This fixed arm carries one side of a drop-down oven door and must slide into the oven from the front. From the door's pivot pin (6 mm), in mm back and up, a second 6 mm pin for the balance links sits at (9.5, 16.5), and the oven's 8 mm studs at (41.5, 0), (41.5, 32.3) and (127.5, 16). The arm passes a slot 4.2 mm wide and 26 mm high, centred 16 up and 31 back, and runs between two links 3.2 mm apart. A latch on the second pin hooks over the upper front stud and keeps the arm from sliding out. With the door level and 150 N on its handle, the arm takes 48 Nm at the front studs, and the links pull 2.7 kN between its two pins.

All forces lie in one plane, so a flat stamping is enough: 3 mm S355, deburred and zinc plated. The thickness fills the space between the links with 0.1 mm a side.

The body is 24 mm high, which just fits between the front studs with 0.3 mm to spare. At those studs 48 Nm acts on 3 x 24 mm, or 288 mm³, which gives 167 MPa, under half of the steel's yield.

The nose drops below the body to reach the pivot. Both pin holes are 6.2 mm, with a radius of 6.5 mm of steel round them.

At the rear an open fork, 8.2 mm wide, takes the third stud. That stud holds the tail down with about 560 N (48 Nm over 86 mm). The fork's mouth is flared and the tail's corners are cut back, so the arm finds slot and stud without being seen.

CAD program (FreeCAD, mm):

```python
"""Hinge arm. It slides in between the oven's front studs, and its flared fork takes the rear one."""

from math import cos, radians, sin, tan

import FreeCAD as App
import Part
from FreeCAD import Vector

HANDS = (1, -1)
ARM_T = 3
ARM_H = 24
ARM_Z = 51
EYE = 6.5
STUD_D = 8
FORK_Y = 140
PIVOT_Y = 12.5
PIVOT_Z = 35
CRANK = 19
CRANK_ANGLE = 30
CRANK_Y, CRANK_Z = PIVOT_Y + CRANK * sin(radians(CRANK_ANGLE)), PIVOT_Z + CRANK * cos(radians(CRANK_ANGLE))
PIN_HOLE = 6.2


def plate(wire, thickness):
    face = Part.Face(wire)
    face.translate(Vector(0, 0, -thickness / 2))
    return face.extrude(Vector(0, 0, thickness))


def polygon(points, thickness):
    corners = [Vector(x, y, 0) for x, y in points]
    return plate(Part.makePolygon(corners + corners[:1]), thickness)


def slotted(start, end, radius, thickness):
    along = (end - start).normalize() * radius
    side = Vector(-along.y, along.x, 0)
    return plate(Part.Wire([
        Part.Arc(start + side, start - along, start - side).toShape(),
        Part.LineSegment(start - side, end - side).toShape(),
        Part.Arc(end - side, end + along, end + side).toShape(),
        Part.LineSegment(end + side, start + side).toShape(),
    ]), thickness)


pivot = Vector(0, 0, 0)
crank = Vector(CRANK_Y - PIVOT_Y, CRANK_Z - PIVOT_Z, 0)
low, high = (ARM_Z - PIVOT_Z - s * ARM_H / 2 for s in HANDS)
neck, tail = 26, FORK_Y - PIVOT_Y + 10

eyes = slotted(pivot, crank, EYE, ARM_T)
blade = polygon([
    (0, -EYE), (8, -EYE), (neck, low), (tail - 8, low), (tail, low + 2), (tail, high - 2), (tail - 8, high), (neck, high),
    (crank.x - EYE / 2, crank.y + EYE * cos(radians(30))), (0, 0),
], ARM_T)

fork = Vector(tail, ARM_Z - PIVOT_Z, 0)
slot = slotted(fork - Vector(10, 0, 0), fork + Vector(10, 0, 0), (STUD_D + 0.2) / 2, 2 * ARM_T)
mouth = (STUD_D + 3.2) / 2
throat = mouth - 8 / tan(radians(76))
flare = polygon([(0, -mouth), (0, mouth), (-8, throat), (-8, -throat)], 2 * ARM_T)
flare.translate(fork)

result = eyes.fuse(blade).cut(slot).cut(flare)
for eye in (pivot, crank):
    result = result.cut(Part.makeCylinder(PIN_HOLE / 2, 2 * ARM_T, eye - Vector(0, 0, ARM_T)))
result = result.removeSplitter()

Part.show(result)
```
